- Back half of a toy dog's hollow head. It closes the head round the neck and both ears, and must open for repair.
- Datum: head centre, on the upright seam; x sideways, z up.
- Front half: rim about 95 wide and 90 high, with a tongue 1 high that starts 0.9 under the skin. Its four screw posts, 5.2 across, end ahead of the seam: by 6 at x ±21, z 35, and by 20 at x ±33, z -24. Screws are 2.6 x 8, heads 4.9.
- Neck: a 16 mm tube on the z axis. Its plate, z -40.4 to -37.6, reaches 10.3 behind the axis; a 3 mm wide key stands above it.
- Ears: 6 mm pegs enter 17 mm round stubs that end at x ±44.6, z 23, facing 28 degrees up. An O-ring of 1.5 cord rubs inside each.
- A crown panel and a separate accent on each side of it, all removed first, cover the seam to 10 behind it.
- Room: 50 behind the seam. A child may lift the 0.4 kg dog by its head.
- 100,000 a year.

Screws from behind leave the face clean, so this half carries the screw tubes and the front half the threads. I mould it in ABS with a 1.6 wall, tough enough for drops and drawn straight back, with a slide for the crown's recess.

The shell runs 42 behind the seam. Its rim keeps a 0.75 outer skin over a groove 1.2 deep, so the tongue locates it with 0.15 to spare. Four tubes reach 1 mm over the front half's posts; the lower pair therefore stands 21 ahead of the seam. Their 5.5 bores sink the screw heads onto 1.6 floors.

A 1.6 deck just above the neck's plate traps it against the head's floor, so lifting the dog by its head loads that floor and not the screws. A 3.15 slot in the deck takes the key and turns head and neck together.

Half of each ear hole, 6.3 across, lies in this rim. Small ramps there let the O-rings ride up as the shell closes; without them the edge would pinch the rubber. The crown's recess is sunk 0.7.

The part in CadQuery (millimetres):

```python
"""Rear head shell."""

import math
import cadquery as cq

WALL = 1.6
BURIED = WALL - 0.4  # ribs and bosses end so far under the skin
DRAFT = 0.6
PLAY = 0.15  # a side, on running fits
LIP_HIGH, LIP_GROOVE = 1, 0.75  # overlap of two shells, and its depth under the skin
FAR = 70  # beyond any skin
CLEAR_D = 2.9
BOSS_D = 5.2
WELL_BORE, WELL_D, WELL_FLOOR, WELL_SPIGOT = 5.5, 7.9, 1.6, 1.0
FRONT = cq.Plane.named("XZ")  # sketches in (x, z); an offset is forward
PLAN = cq.Plane.named("XY")
HEAD_ROWS = (  # forward from the seam
    (-42, -0.5, 0.5, -2.5, -1.5, 2, -2), (-42, -13, 13, -14, 11, 2, -2), (-37, -29, 29, -28, 27, 2.1, -4),
    (-25, -42, 42, -38, 41, 2.2, -7), (-11, -47, 47, -42, 47, 2.3, -9), (0, -48, 48, -42.5, 48, 2.3, -9),
    (11, -47, 47, -42, 47, 2.3, -9), (22, -46, 46, -41, 44, 2.3, -10), (34, -42, 42, -39, 35, 2.3, -12),
    (41, -34, 34, -36, 23, 2.2, -12), (46, -27, 27, -31, 11, 2.1, -11), (53, -19, 19, -23, 8, 2, -8),
    (57, -8, 8, -12, 3, 2, -4), (57, -0.5, 0.5, -3.5, -2.5, 2, -3))
HEAD_RISE = 43
EAR_AT, EAR_LEAN = (44.6, 23), 28
NECK_D = 16
NECK_FLANGE_D = 22
NECK_SPAN = (-10, 8.5)
UPPER_FLANGE = (2.6, 5.4)
NECK_KEY_WIDE = 3
NECK_RIB = 1.6
CROWN_FRONT = ((-15, -23), (-10, -26.7), (0, -29), (10, -26.7), (15, -23))
CROWN_BACK = 10
CROWN_SUNK = 0.7
ACCENT_EDGE = ((15, -13.3), (21, -9.5), (25, -3), (22, 5.5), (15, CROWN_BACK))
HEAD_SCREWS = (((-21, 35), 6), ((21, 35), 6), ((-33, -24), 20), ((33, -24), 20))  # place, how far forward the boss ends
STUB_D, EAR_PEG_D = 17, 6


def blend(rows, t):
    """The row at t (0 to 1) of the cubic B-spline that the rows steer."""
    spans = len(rows) - 3
    first = min(max(int(t * spans), 0), spans - 1)
    knot = {i: min(max(first + i, 0), spans) for i in range(-2, 4)}
    near = rows[first:first + 4]
    for level in (3, 2, 1):
        shares = [(t * spans - knot[j + 1 - level]) / (knot[j + 1] - knot[j + 1 - level]) for j in range(level)]
        near = [[u + (v - u) * share for u, v in zip(a, b)] for a, b, share in zip(near, near[1:], shares)]
    return near[0]


def on_row(row, angle):
    """The point of a row's outline at that angle."""
    place, x0, x1, y0, y1, full, mid = row
    c, s = math.cos(math.radians(angle)), math.sin(math.radians(angle))
    r = (abs(c) ** full + abs(s) ** full) ** (-1 / full)
    return cq.Vector(r * c * (x1 if c > 0 else -x0), mid + r * s * (y1 - mid if s > 0 else mid - y0), place)


def skin(rows, inset=0.0):
    """A smooth solid along Z, lofted through evenly spaced sections that lie inset under the rows' surface."""
    steps, count, angles = 300, 3 * len(rows), range(210, 570, 15)
    fine = [[on_row(blend(rows, i / steps), a) for a in (0, 90, 180, 270)] for i in range(steps + 1)]
    run = [0]
    for a, b in zip(fine, fine[1:]):
        run.append(run[-1] + sum((q - p).Length for p, q in zip(a, b)))
    sections = []
    for k in range(count + 1):
        reach = run[-1] * k / count
        i = min(sum(r <= reach for r in run), steps) - 1
        t = (i + (reach - run[i]) / (run[i + 1] - run[i])) / steps
        before, row, after = (blend(rows, t + dt) for dt in (-0.001, 0, 0.001))
        normals = [(on_row(row, a + 1) - on_row(row, a - 1)).cross(on_row(after, a) - on_row(before, a)).normalized() for a in angles]
        ring = [on_row(row, a) - normal * inset for a, normal in zip(angles, normals)]
        if k in (0, count):
            level = sum(q.z for q in ring) / len(ring)
            ring = [cq.Vector(p.x, p.y, level) for p in ring]
        edge = cq.Edge.makeSpline(ring, periodic=True, parameters=list(range(len(ring) + 1)))
        sections.append(cq.Wire.assembleEdges([edge]))
    return cq.Solid.makeLoft(sections)


def post(plane, at, d, start, end, draft=DRAFT):
    """A round post or hole: d across at the start, and growing by the draft toward the end."""
    turn = math.radians(20)
    foot = cq.Plane(
        origin=plane.toWorldCoords((*at, start)),
        xDir=plane.yDir * math.cos(turn) - plane.xDir * math.sin(turn),
        normal=plane.zDir * (end - start),
    )
    long = abs(end - start)
    if draft:
        solid = cq.Solid.makeCone(d / 2, d / 2 + long * math.tan(math.radians(draft)), long)
    else:
        solid = cq.Solid.makeCylinder(d / 2, long)
    return solid.moved(cq.Location(foot))


def beyond(level, way):
    """All that lies on one side of an offset of the seam's plane."""
    return cq.Workplane("XZ").workplane(offset=level).rect(600, 600).extrude(way * 300)


def ear_plane(side):
    """The end face of an ear's stub."""
    lean = math.radians(EAR_LEAN)
    return cq.Plane(
        origin=(side * EAR_AT[0], 0, EAR_AT[1]),
        xDir=(0, side, 0),
        normal=(side * math.cos(lean), 0, math.sin(lean)),
    )


def head_skin(inset):
    return skin(HEAD_ROWS, inset).moved(cq.Location(FRONT))


def head_form(inset):
    gable = (  # draft on the stub's end
        cq.Workplane("XZ")
        .polyline([(10, -14), (10, -inset - 0.12), (0, -inset), (-10, -inset - 0.12), (-10, -14)])
        .close()
        .extrude(10, both=True)
    )
    stub = gable.intersect(post(PLAN, (0, 0), STUB_D - 2 * inset, 1, -15, 0)).val()
    form = cq.Workplane(obj=head_skin(inset))
    for side in (1, -1):
        form = form.union(stub.moved(cq.Location(ear_plane(side))))
    return form


def crown_recess():
    other_edge = [(-x, y) for x, y in reversed(ACCENT_EDGE)]
    return (
        cq.Workplane("XY", origin=(0, 0, 30))
        .spline(CROWN_FRONT)
        .lineTo(*ACCENT_EDGE[0])
        .spline(ACCENT_EDGE[1:], includeCurrent=True)
        .lineTo(*other_edge[0])
        .spline(other_edge[1:], includeCurrent=True)
        .close()
        .extrude(FAR - 30)
    )


# the hollow half of the head, with a groove along its rim
shell = (
    head_form(0)
    .cut(beyond(0, 1))
    .cut(head_form(LIP_GROOVE).cut(beyond(-LIP_HIGH - 0.2, -1)))
    .cut(head_form(WALL))
)

# the deck that traps the neck's flange, and the tubes in which the screws are sunk, ended inside the wall
buried = head_skin(BURIED)
deck = UPPER_FLANGE[1] + 0.1 - HEAD_RISE
growth = 2 * FAR * math.tan(math.radians(DRAFT))
inside = (
    cq.Workplane("XZ", origin=(0, 0, deck + NECK_RIB / 2))
    .rect(26, NECK_RIB)
    .workplane(offset=-FAR)
    .rect(26 + growth, NECK_RIB + growth)
    .loft(ruled=True)
)
for at, joint in HEAD_SCREWS:
    inside = inside.union(post(FRONT, at, WELL_D, joint + WELL_SPIGOT, -FAR))
shell = shell.union(inside.intersect(cq.Workplane(obj=buried)))

# the openings in the head's seam: two ear pegs and the neck
bore = EAR_PEG_D + 2 * PLAY
for side in (1, -1):
    shell = shell.cut(post(ear_plane(side), (0, 0), bore, 2, -4, 0))
shell = shell.cut(post(PLAN, (0, 0), NECK_D + 0.1, -HEAD_RISE - 3, NECK_SPAN[1] - HEAD_RISE, 0))

# the lead-in on which a friction O-ring rides up as a shell closes, along the seam and round the bore
for side in (1, -1):
    seam = side * (LIP_HIGH + 0.1)
    vee = (
        cq.Workplane("XZ")
        .polyline([(seam - 1.5, -WALL - 0.2), (seam + 1.5, -WALL - 0.2), (seam, -WALL + 0.4)])
        .close()
        .extrude(bore / 2 + 2, both=True)
    )
    shell = shell.cut(vee.val().moved(cq.Location(ear_plane(side))))
    shell = shell.cut(post(ear_plane(side), (0, 0), bore - 0.2, -WALL + 0.45, -WALL - 0.1, 45))

shell = shell.cut(post(PLAN, (0, 0), NECK_FLANGE_D + 0.6, UPPER_FLANGE[0] - HEAD_RISE, UPPER_FLANGE[0] + 1.5 - HEAD_RISE, 0))

shell = shell.cut(crown_recess().cut(cq.Workplane(obj=head_skin(CROWN_SUNK))))
# the recess leaves no lip
shell = shell.cut(crown_recess().cut(beyond(-LIP_HIGH - 0.2, -1)).cut(cq.Workplane(obj=buried)))

# slot for the neck's key
shell = shell.cut(
    cq.Workplane("XY", origin=(0, NECK_D / 2, deck + NECK_RIB / 2)).box(NECK_KEY_WIDE + 0.15, 5, 3)
)

for at, joint in HEAD_SCREWS:
    shell = (
        shell.cut(post(FRONT, at, WELL_BORE, joint - WELL_FLOOR, -FAR))
        .cut(post(FRONT, at, CLEAR_D, joint, joint - WELL_FLOOR, 0))
        .cut(post(FRONT, at, BOSS_D + 2 * PLAY, joint, joint + WELL_SPIGOT, 10))
    )

result = shell
```
